Behind a motor's winding a ring-shaped circuit board joins 24 coil ends. Design what holds the board and guides the ends into it. Sizes are from the axis and the plane of the winding's twelve cheek tops.

- Cheeks: inner faces at radius 39.7, gaps of 4.1 between them, 11 deep.
- Coil ends: 1.3 wire, two per tooth, at (42.2, -6.4) and (47.8, 10.6) with the tooth along x. Teeth every 30°, the first 15° past vertical.
- Board: 61 to 103 across, 1.6 thick, with 1.6 holes for the ends and four 3.1 holes at radius 46.5 on the diagonals.
- Three 2.1 mm leads come down from the top, are tied about 54 above the axis, and end on the board at radius 34, 13° apart. They must never touch the turning shaft.
- At assembly a toothed hub, 54.6 across, passes through the middle.
- Height free behind the cheeks: 16; housing bore 122, but from 1 behind the cheeks the rear shield's rim stands in it and leaves 116.

Up to 145 °C, plus soldering; 20,000 a year.

Twenty-four wire ends will not find 24 holes of 1.6 by themselves. So the plate, 2 thick, has a funnel under each hole, narrowing from 4.2 to 1.5. PPS-GF40 stands the soldering heat, and injection moulding gives all funnels in one shot.

The bore is 57, which lets the 54.6 hub pass with 1.2 a side. The outside is 105, just over the board's edge.

A short ring, 6 deep, drops inside the cheeks and centres the part, and a 4 mm key enters one gap between cheeks so that the funnels meet their wires. The gap begins 40.6 from the axis, and the key's outer face stands at 42, for a bite of 1.4 at the plate. With its face at 40.9 the key would bite 0.3 at most, which the ring's play and the rounding of moulded edges can use up. On the other side a tube with a 1.9 wall, reaching 12 behind the cheeks, stands between the leads and the shaft.

At the top a tongue 9.3 wide gives the leads a place to be tied, with its upper face at 53.8. Four 3 mm studs pass the board and are heat-staked to heads of 4.8, and epoxy bonds the plate to the twelve cheek tops, so the solder joints carry no load.

The model, in CadQuery:

```python
"""Board carrier, drawn with its studs already staked; as moulded they are plain, and stand about 3.7 above the plate."""

import math
import cadquery as cq

LEAD_IN = 0.5
SPLINE = (55, 2, 26, 11)  # DIN 5480: reference diameter, module, teeth, and its length on the hub
CORE_L = 60
TEETH = 12
TOOTH_STEP = 360 / TEETH
FIRST_TOOTH = 90 + TOOTH_STEP / 2
TOOTH_W = 11
SHOE_BACK = 41.2
LINER_T = 0.25
CAP_H = 5
CHEEK = (1.5, 17, 11)  # thickness, width, height
COPPER = 1.3
WIRE = COPPER + 0.06  # over its enamel
WIRE_PITCH = 1.4
WIRE_BEND = 2.5
LAYERS = (8, 7, 7, 4)  # turns
CARRIER = (SPLINE[0] + 2, 105, 2)  # bore, outside, thickness; the bore passes over the rotor's rear bearing and brake hub
CARRIER_PILOT = (1.6, 6)  # wall and length, inside the cheeks
CARRIER_KEY = (4, 42)  # width, and its outer face from the axis; the gap between two cheeks begins at 40.6
CARRIER_GUARD = 12  # height of the tube between the leads and the shaft
CARRIER_TONGUE = (9.3, 51.8, 53.8, 8.5)  # width, underside and top above the axis, height; the leads are tied to it
FUNNEL = (4.2, 1.5)  # gathers a coil's tail into the board's hole
STUD = (3, 4.8, 1)  # diameter, and that and the height of its staked head
STUD_R = 46.5
BOARD = (CARRIER[0] + 4, 103, 1.6)  # bore, outside, thickness
TAIL = CHEEK[2] + CARRIER[2] + BOARD[2] + 1
LEAD_PAD_R = 34
LEAD_PAD_ANGLES = (77, 90, 103)  # U, V, W


def turn(point, degrees):
    """The point turned about the axis."""
    c, s = math.cos(math.radians(degrees)), math.sin(math.radians(degrees))
    return (point[0] * c - point[1] * s, point[0] * s + point[1] * c)


def ring_of(point, count, first=0):
    return [turn(point, first + k * 360 / count) for k in range(count)]


STUDS = ring_of((STUD_R, 0), 4, 45)
LEAD_PADS = [turn((LEAD_PAD_R, 0), angle) for angle in LEAD_PAD_ANGLES]


def half_section(points):
    """Half of a round piece's section, from (radius, z) corners."""
    return cq.Workplane("XZ").polyline(points).close()


def turned(points):
    return half_section(points).revolve(360, (0, 0), (0, 1))


def discs(diameter, z, places):
    return cq.Workplane("XY", origin=(0, 0, z)).pushPoints(places).circle(diameter / 2)


def wire_corners():
    """The corners of one coil's wire, with their radii: from the first tail, layer upon layer, to the last."""
    place = lambda n: SHOE_BACK + LINER_T + 0.1 + WIRE / 2 + n * WIRE_PITCH
    side = lambda layer: TOOTH_W / 2 + LINER_T + WIRE / 2 + layer * WIRE_PITCH
    rise = lambda layer: CAP_H + WIRE / 2 + layer * WIRE_PITCH
    corners, n = [((place(0), -side(0), CORE_L + TAIL), 0)], 0
    for layer, turns in enumerate(LAYERS):
        radius = WIRE_BEND + layer * WIRE_PITCH
        for _ in range(turns):
            if len(corners) > 1:
                (_, _, height), bend = corners[-1]
                corners.append(((place(n), -side(layer), height), bend))
            corners.append(((place(n), -side(layer), -rise(layer)), radius))
            n += -1 if layer % 2 else 1
            corners.append(((place(n), side(layer), -rise(layer)), radius))
            corners.append(((place(n), side(layer), CORE_L + rise(layer)), radius))
    corners[-1] = ((*corners[-1][0][:2], CORE_L + TAIL), 0)
    return corners


COIL_TAILS = (wire_corners()[0][0][:2], wire_corners()[-1][0][:2])


def tail_holes():
    """For each coil, where its first and its last tail pass the board."""
    return [[turn(tail, FIRST_TOOTH + k * TOOTH_STEP) for tail in COIL_TAILS] for k in range(TEETH)]


def carrier_moulding(stud_height):
    """Lies on the rear cheeks at z = 0, with its pilot and key between them; the board lies on its other face."""
    bore, outside, thick = CARRIER[0] / 2, CARRIER[1] / 2, CARRIER[2]
    pilot, guard, (wall, deep) = SHOE_BACK - CHEEK[0], BOARD[0] / 2 - 0.1, CARRIER_PILOT
    wide, under, top, high = CARRIER_TONGUE
    carrier = turned([(bore, 0), (pilot - wall, 0), (pilot - wall + 0.1, -deep), (pilot - 0.7, -deep), (pilot - 0.1, 1 - deep), (pilot, 0), (outside, 0), (outside, thick),
                      (guard, thick), (guard - 0.2, CARRIER_GUARD - LEAD_IN), (guard - 0.6, CARRIER_GUARD), (bore + 0.2, CARRIER_GUARD)])

    key_foot = pilot - wall / 2
    key = (
        cq.Workplane("XY", origin=(0, (key_foot + CARRIER_KEY[1]) / 2, 0))
        .rect(CARRIER_KEY[0], CARRIER_KEY[1] - key_foot)
        .extrude(1 - deep, taper=2)
    )
    tongue = (
        cq.Workplane("XY", origin=(0, (under + top) / 2, 0))
        .placeSketch(cq.Sketch().rect(wide, top - under).vertices().fillet(0.5))
        .extrude(high, taper=0.6)
    )
    studs = discs(STUD[0], thick, STUDS).extrude(stud_height, taper=0.6)
    carrier = carrier.union(key).union(tongue).union(studs)

    funnel = turned([(0, 0), (FUNNEL[0] / 2, 0), (FUNNEL[1] / 2, thick - 0.5), (FUNNEL[1] / 2, thick), (0, thick)])
    for pair in tail_holes():
        for x, y in pair:
            carrier = carrier.cut(funnel.translate((x, y, 0)))
    return carrier.cut(discs(FUNNEL[0], 0, LEAD_PADS).extrude(thick))


heads = discs(STUD[1], CARRIER[2] + BOARD[2], STUDS).extrude(STUD[2], taper=30)

result = carrier_moulding(BOARD[2]).union(heads)
```
